A small underwater robot looks forward through a clear, removable nose window, which must stay tight at 10 m depth. The datum is the flat shoulder of the head. Ahead of it stands a round nose, 87.8 mm across and 10 mm long, whose 2 mm O-ring is centred 6.65 mm ahead of the shoulder and needs an 88 mm bore for its squeeze. A union nut with 1 mm pitch goes on from the front; its lip has a 92.7 mm bore and a 94.9 mm recess behind it, and can close to 2.4 mm from the shoulder. The seal must survive the nut being four turns loose. Inside, a plate 84 mm across covers the nose's tip, from 10 to 11.5 mm ahead of the shoulder; the lens tip reaches 50.5 mm ahead of the shoulder, and bracket corners stand 35 mm off the axis at 36 mm ahead. We need 100 a year, for pool use.

The window must be clear, tight and removable without glue. I form it from acrylic sheet as a hemisphere of 45.5 mm outside radius on a short skirt. At 0.1 MPa its 3.2 mm wall sees 0.1 × 45.5/(2 × 3.2) = 0.7 MPa. Forming spreads an opening of about 6700 mm² over 18 000 mm², 2.7 times as much, so a mean wall of 3.2 mm takes 3.2 × 2.7 = 8.6 mm of sheet; I start from 10 mm. The wall will not be even, so the first windows must be gauged at the crown: 2 mm there would still see only 0.1 × 45.5/(2 × 2) = 1.1 MPa. The skirt widens by 2.6° a side so that it releases from the tool.

The sealing surfaces are turned afterwards, because forming alone won't hold an O-ring bore. The 88 mm bore runs straight for 8.3 mm ahead of a tapered lead-in. Its rear end is 4.45 mm behind the O-ring's centre, so the ring keeps its squeeze when the nut backs off 4 mm. The wall left round the bore is about 2 mm, at 0.1 × 46/2 = 2.3 MPa.

A flange 94.6 mm across and 2.6 mm thick sits under the nut's lip, thicker than the 2.4 mm to which the lip can close, so it is always clamped. Water pressure then only pushes it harder onto the shoulder.

The part in OpenSCAD (millimetres):

```openscad
// Dome. Origin at the centre of the sphere; it points along -Y, and the head's shoulder is at y = 21.

$fn = 240;
eps = 0.01;

SOCKET_R = 44;
LEAD = 0.6;
LEAD_L = 2.2;
DOME_R = 45.5;
DOME_WALL = 3.2;
DOME_END_Y = 66.5;
DOME_DRAFT = 2.6;  // the skirt widens so that it leaves its mould
// the union nut's lip clamps the flange on the head's shoulder
DOME_SEAT_R = 46.2;
DOME_FLANGE_R = 47.3;
DOME_FLANGE_T = 2.6;
DOME_SEAL_L = 10.5;

DOME_SKIRT = DOME_END_Y - DOME_R;
DOME_SEAL = [
    [SOCKET_R + LEAD, DOME_SKIRT],
    [SOCKET_R, DOME_SKIRT - LEAD_L],
    [SOCKET_R, DOME_SKIRT - DOME_SEAL_L],
    [SOCKET_R - 2, DOME_SKIRT - DOME_SEAL_L - 2]
];

// Half the section of a hemisphere with a drafted skirt.
module dome_outline(r, skirt) {
    steps = ceil($fn / 4);
    arc = [for (i = [0:steps])
        let (a = -90 + i * (90 - DOME_DRAFT) / steps)
        [r * cos(a), r * sin(a)]];
    rim = [r / cos(DOME_DRAFT) + skirt * tan(DOME_DRAFT), skirt];
    polygon(concat(arc, [rim, [0, skirt]]));
}

module dome_section() {
    difference() {
        union() {
            intersection() {
                dome_outline(DOME_R, DOME_SKIRT);
                translate([0, DOME_SKIRT - DOME_END_Y])
                    square([DOME_SEAT_R, DOME_END_Y]);
            }
            translate([0, DOME_SKIRT - DOME_FLANGE_T])
                square([DOME_FLANGE_R, DOME_FLANGE_T]);
        }
        dome_outline(DOME_R - DOME_WALL, DOME_SKIRT + eps);
        polygon(concat(DOME_SEAL, [
            [SOCKET_R - 2, DOME_SKIRT + eps],
            [SOCKET_R + LEAD, DOME_SKIRT + eps]
        ]));
    }
}

module dome() {
    rotate([-90, 0, 0])
        rotate_extrude()
            dome_section();
}

dome();
```
